This is the top cover of a 50 g quadcopter. It closes the frame, lets warm air off the electronics and is the face the buyer sees. Datum: middle of the craft, z from the floor, r outward along four diagonal arms. In mm.
- Frame: level seam at z 45.5, shared X outline, waist 18.5 from the middle, arms 10 wide, tips at r 68.9; ears inside each arm at r 23
- Motors: 7 across at r 61.5, passing up through the cover; the frame alone locates them
- Guards: sit at z 51.4 on each motor axis, collar 8.8 across, lug 3.2 wide reaching to a 1.4 screw at r 55.6; frame post below at z 49.9
- Cover screws: 1.4 x 5 from below at r 29, through a frame face at z 49
- Lights: each LED must be kept down at r 41, z 42.95
- Propellers: stay below z 60 within 28 of a motor axis
- 60,000 a year

A cover that carries almost nothing should weigh almost nothing: polypropylene, moulded 0.72 mm thick, with a crown that falls from 18.3 mm above the seam to about 6 mm along the arms. The curve stiffens the thin skin.

The one place with a real load is under each guard, where the screw clamps guard and cover onto the frame's post. There the skin becomes a flat pad 1.5 mm thick in the outline of the guard's collar and lug. The motor hole has 0.2 mm clearance all round, so the cover never pushes a motor out of line.

Bosses for the cover screws hang from the roof and start at z 49, so a 5 mm screw reaches 4 mm into them. A thin post in each arm reaches down to the LED, so the light needs no screw of its own. Eight narrow upright slots in each arm let air out. The arm's flanks lean in, so the cavity's steel comes down from above to each slot's sill and meets the core's steel behind the slot; the mould forms them without slides.

CAD program (build123d, mm):

```python
"""Upper shell."""

import functools
import math
from itertools import accumulate
from build123d import *

ARMS = (45, 135, 225, 315)  # front left, rear left, rear right, front right
REACH = 61.5  # middle to motor axis
SEAM = 45.5  # where the two shells meet
SKIN = 0.72
DRAFT = math.tan(math.radians(0.6))
RIM = [(13.1, 13.1, 0), (16, 10.7, 1), (20, 8.8, 4.8), (25, 7.3, 13.5), (30, 6.4, 23.5), (36, 5.6, 33.5), (43, 5, 42.5),
       (49, 4.9, 49), (54, 5.7, 54), (58, 6.8, 57.5), (62, 7.3, 60), (66.3, 5.6, 61.6), (68.9, 0, 62.4)]
CROWN = dict(high=(18.3, 17.2, 14.4, 11.2, 8.3, 6.3, 5.7, 5.7), broad=(0.8, 0.8, 0.72, 0.72, 0.72, 0.72, 0.8, 0.85),
             full=(0.34, 0.34, 0.44, 0.62, 0.7, 0.7, 0.72, 0.72), lean=(9, 9, 7, 3, 3, 3, 4, 4), ease=(0.03, 0.03, 0.02, 0, 0, 0, 0, 0))
BELLY = dict(high=(15, 14.8, 13.5, 10.8, 7.9, 6, 10.5, 11), broad=(0.8, 0.8, 0.75, 0.68, 0.62, 0.6, 0.5, 0.5),
             full=(0.7, 0.7, 0.7, 0.65, 0.62, 0.6, 0.55, 0.55), lean=(4, 4, 4, 4, 4, 5, 19, 23), ease=(0,))
VENTS = [(33.9, 48.4, 52.8, 4.1), (36.1, 48.3, 52.1, 4), (38.3, 48.1, 51.4, 3.9), (40.5, 48, 50.8, 3.9)]  # x, sill, lintel, y at the upper end
VENT_W = 0.9
SEAT_Z, SEAT_T = 51.4, 1.5  # pad of the upper shell under each guard
SHELL_SCREW_X, SHELL_SCREW_Z, BOSS_DEPTH = 29, 48, 7
GUARD_SCREW_X = -5.9  # from the motor axis
PILOT_D = 1.1
CLEAR_D = 1.6
BOSS_D = 2.9
WELL_FLOOR = 1
MOTOR_D = 7
COLLAR_D = 8.8
LUG_D = 3.2
LED_HOLD = (41, 0, 1.2, 42.95)  # a post of the upper shell keeps LED and lens down: x, y, diameter, tip


def on_arms():
    return Locations([Rot(0, 0, a) for a in ARMS])


def drafted(x0, x1, y0, y1, small, large, r=0.0, draft=DRAFT):
    """A block that has these sizes at the height large, and narrows by the draft toward the height small."""
    faces = []
    for z, less in ((small, 2 * draft * abs(large - small)), (large, 0)):
        with BuildSketch(Plane(((x0 + x1) / 2, (y0 + y1) / 2, z))) as section:
            Rectangle(abs(x1 - x0) - less, abs(y1 - y0) - less)
            if r:
                fillet(section.vertices(), r)
        faces.append(section.sketch.face().outer_wire())
    return Solid.make_loft(faces, ruled=True)


def post(x, y, d, tip, root):
    """A drafted post or core pin, d across at its tip."""
    return Solid.make_cone(d / 2, d / 2 + DRAFT * abs(root - tip), abs(root - tip), Plane((x, y, tip), z_dir=(0, 0, root - tip)))


def table(values, x):
    """A smooth curve through values that lie 10 mm apart."""
    k, t = divmod(x / 10, 1)
    a, b, c, d = (values[min(abs(int(k) + i), len(values) - 1)] for i in (-1, 0, 1, 2))
    return b + t * (c - a + t * (2 * a - 5 * b + 4 * c - d + t * (3 * (b - c) + d - a))) / 2


@functools.cache
def x_body(side, wall=0.0):
    """The X above (1) or below (-1) the seam: one flank lofted from ridge to rim, mirrored and turned. With wall: the room in it."""
    form = CROWN if side > 0 else BELLY
    run = [0, *accumulate(math.dist(a[:2], b[:2]) for a, b in zip(RIM, RIM[1:]))]
    rim = Edge.make_spline([Vector(p) for p in RIM], [Vector(0.7, -0.7, 0.1), Vector(0, -1, 0.08)], parameters=run, scale=False)
    sections = []
    for k in range(41):
        along = k / 40 - 0.1 * math.sin(k * math.pi / 20)
        (x, y, start), way = rim.position_at(along), rim.tangent_at(along)
        inward = Vector(way.Y, -way.X).normalized()
        broad, full, lean = table(form["broad"], x), table(form["full"], x), math.tan(math.radians(table(form["lean"], x)))
        fall = table(form["high"], start + 0.5) - table(form["high"], abs(start - 0.5))
        high = table(form["high"], start) - wall * math.hypot(1, fall)
        ridge, edge = Vector(start, 0, SEAM + side * high), Vector(x, y, SEAM) + inward * wall * math.hypot(1, lean)
        out = Vector(edge.X - ridge.X, edge.Y) * (broad - wall * table(form["ease"], x))
        flank = (inward * lean + Vector(0, 0, side)) * high * full
        sections.append(Wire([Edge.make_bezier(ridge, ridge + out + Vector(0, 0, side * fall * out.X), edge + flank, edge)]))
    flank = Shell.make_loft(sections).face()
    faces = [f.rotate(Axis.Z, a) for f in (flank, flank.mirror(Plane.XZ)) for a in ARMS]
    outline = Wire([e for f in faces for e in f.edges() if abs((e @ 0.5).Z - SEAM) < 1e-4])
    return Solid(Shell([*faces, Face(outline)]))


def keyhole():
    """The outline of a guard's collar with its screw lug."""
    with BuildSketch() as outline:
        Circle(COLLAR_D / 2)
        with Locations((GUARD_SCREW_X / 2, 0)):
            SlotCenterToCenter(-GUARD_SCREW_X, LUG_D)
    return outline.sketch


def vent_slots():
    """The eight slots of one arm."""
    return [drafted(x - VENT_W / 2 - 0.05, x + VENT_W / 2 + 0.05, s * y, s * 8, sill, sill + 8, draft=1.5 * DRAFT) for x, sill, _, y in VENTS for s in (-1, 1)]


def vent_mouths():
    """What the core's steel opens behind each slot, so that its upper end keeps the whole wall."""
    return [drafted(x - VENT_W / 2 + 0.08, x + VENT_W / 2 - 0.08, s * 2.4, s * (y + 0.3), top, sill + 0.3) for x, sill, top, y in VENTS for s in (-1, 1)]


boss_z, hold = SHELL_SCREW_Z + WELL_FLOOR, post(*LED_HOLD, SEAM + 10)
with BuildPart() as room:
    add(x_body(1, SKIN))
    with on_arms():
        add([post(SHELL_SCREW_X, 0, BOSS_D - 0.2, boss_z, SEAM + 14), hold], mode=Mode.SUBTRACT)
with BuildPart() as shell:
    add(x_body(1))
    add(room.part, mode=Mode.SUBTRACT)
    with on_arms():
        add(hold.split(Plane.XY.offset(SEAM), Keep.BOTTOM))
    with BuildSketch(Plane.XY.offset(SEAT_Z)):
        with PolarLocations(REACH, 4, ARMS[0]):
            add(keyhole())
    extrude(amount=-SEAT_T)
    with on_arms():
        add([post(REACH, 0, MOTOR_D + 0.4, SEAT_Z + 0.5, SEAM), post(REACH + GUARD_SCREW_X, 0, CLEAR_D + 0.2, SEAT_Z + 0.5, SEAM),
             post(SHELL_SCREW_X, 0, PILOT_D - 0.05, boss_z + BOSS_DEPTH, SHELL_SCREW_Z)], mode=Mode.SUBTRACT)
        add(vent_slots(), mode=Mode.SUBTRACT)
        add(vent_mouths(), mode=Mode.SUBTRACT)

result = shell.part
```
